Under each motor of our drone, a motor controller needs a housing that is also the lower half of the clamp on the arm tube. Measure inward from the motor's axis, and down from the tube's axis.

The tube is 25 mm in diameter and ends 50 mm in. The upper half of the clamp holds it from 50 to 76 mm, and its face stops 0.5 mm above the tube's axis. Nearer to the motor's axis than 14.5 mm, the upper half reaches down to 3 mm below the tube's axis, and the housing must end short of that step. It has holes for M3 screws at 46 and 70 mm, 16.5 mm either side.

The controller measures 22 x 16 x 5 mm and sits 34 mm in. Its supply comes out of the tube, and three motor leads go up between 20 and 33 mm. It gets hot at up to 40 A, and the rotor's wash blows down past it. A hand may press on the motor with 42 N. Yearly need: 120, six a drone.

A clamp half, a pocket and a smooth belly in one piece suit PA12 printed from powder, which needs no tool for 120 a year.

The clamp face stops 0.5 mm below the tube's axis. With the upper half that leaves a 1 mm gap, so the screws squeeze the tube and not each other. The screw flange is 4.5 mm thick and 42 mm wide. A 42 N push at the motor makes about 2.6 N m at the clamp. Over screw rows 24 mm apart that is 110 N a row, or 55 N a screw.

The controller lies on a flat floor 11 mm below the axis, where it can be taped down. Four slots, 2.5 mm wide and 20 mm long, open the floor beneath it. They are longer than the controller is wide, so air also passes at its sides. Away from the clamp screws, most of the belly's wall is at least 1.8 mm thick. The head recesses of the two screws at 46 mm reach in to 13.4 mm from the middle. A pocket 27 mm wide would reach out to 13.5 mm and break into them, so the pocket is 23 mm wide, which leaves 1.9 mm of wall there and still takes the controller and its slots.

CAD program (build123d, mm):

```python
"""Controller cover. The belly that holds the motor controller, and the lower half of the tube clamp."""

from build123d import *

CLEAR = {2.2: 2.4, 2.9: 3.2, 3: 3.4, 4: 4.5, 5: 5.5, 6: 6.6, 8: 8.4}
TUBE_D = 25
TUBE_STOP = -50
MOUNT_BACK = -76
MOUNT_HALF = 21
SPLIT = 0.5  # each half stands off the tube's axis, so the screws squeeze the tube
BELLY = [(MOUNT_BACK, 15, 15), (-52, 16.5, 16), (-32, 18, 17.5), (-21, 17.5, 15), (-15, 15, 7)]
BELLY_WALL = 1.8
CLAMP_SCREWS = [(x, y) for x in (-70, -46) for y in (-16.5, 16.5)]
CLAMP_FLANGE = 5
ESC, ESC_X, ESC_Z = (22, 16, 5), -34, -11
UP = (Align.CENTER, Align.CENTER, Align.MIN)
DOWN = (Align.CENTER, Align.CENTER, Align.MAX)
X = Vector(1, 0, 0)
Z = Vector(0, 0, 1)
CUT = Mode.SUBTRACT


def boss(at, way, d, length, mode=Mode.ADD):
    """A round boss of the piece being built, from a point along a direction."""
    with Locations(Plane(at, z_dir=way)):
        Cylinder(d / 2, length, align=UP, mode=mode)


def bore(at, way, d, depth):
    boss(at, way, d, depth, CUT)


def block(xs, ys, zs, mode=Mode.ADD):
    with Locations((sum(xs) / 2, sum(ys) / 2, sum(zs) / 2)):
        Box(*(abs(b - a) for a, b in (xs, ys, zs)), mode=mode)


def both(half):
    return -half, half


def swell(rows, side, inset=0):
    """A lofted half round along X, above (1) or below (-1) the split."""
    with BuildPart() as body:
        for x, half, high in rows:
            with BuildSketch(Plane.YZ.offset(x)):
                Ellipse(half - inset, high - inset)
        loft()
        split(bisect_by=Plane.XY.offset(side * SPLIT), keep=Keep.TOP if side > 0 else Keep.BOTTOM)
    return body.part


front = BELLY[-1][0]
room = [(TUBE_STOP, *BELLY[1][1:]), *BELLY[2:-1], (front - BELLY_WALL, *BELLY[-1][1:])]
with BuildPart() as cover:
    with BuildSketch(Plane.XY.offset(-CLAMP_FLANGE)):
        with Locations((MOUNT_BACK, 0)):
            RectangleRounded(CLAMP_SCREWS[-1][0] - MOUNT_BACK + 6, 2 * MOUNT_HALF, 4, align=(Align.MIN, Align.CENTER))
    extrude(amount=CLAMP_FLANGE - SPLIT)
    add(swell(BELLY, -1))
    with BuildPart(mode=CUT):
        add(swell(room, -1, BELLY_WALL))
        block((TUBE_STOP, front), both(TUBE_D / 2 - 1), (ESC_Z, 0), Mode.INTERSECT)  # leaves a wall beside the screws' head recesses
    bore((MOUNT_BACK, 0, 0), X, TUBE_D, TUBE_STOP - MOUNT_BACK)
    for x, y in CLAMP_SCREWS:
        bore((x, y, 0), -Z, CLEAR[3], CLAMP_FLANGE)
        bore((x, y, -CLAMP_FLANGE), -Z, 6.2, TUBE_D)
    with Locations((ESC_X + 2, 0, ESC_Z)), GridLocations(5, 1, 4, 1):  # cooling slots under the controller
        Box(2.5, ESC[1] + 4, TUBE_D / 2, align=DOWN, mode=CUT)

result = cover.part
```
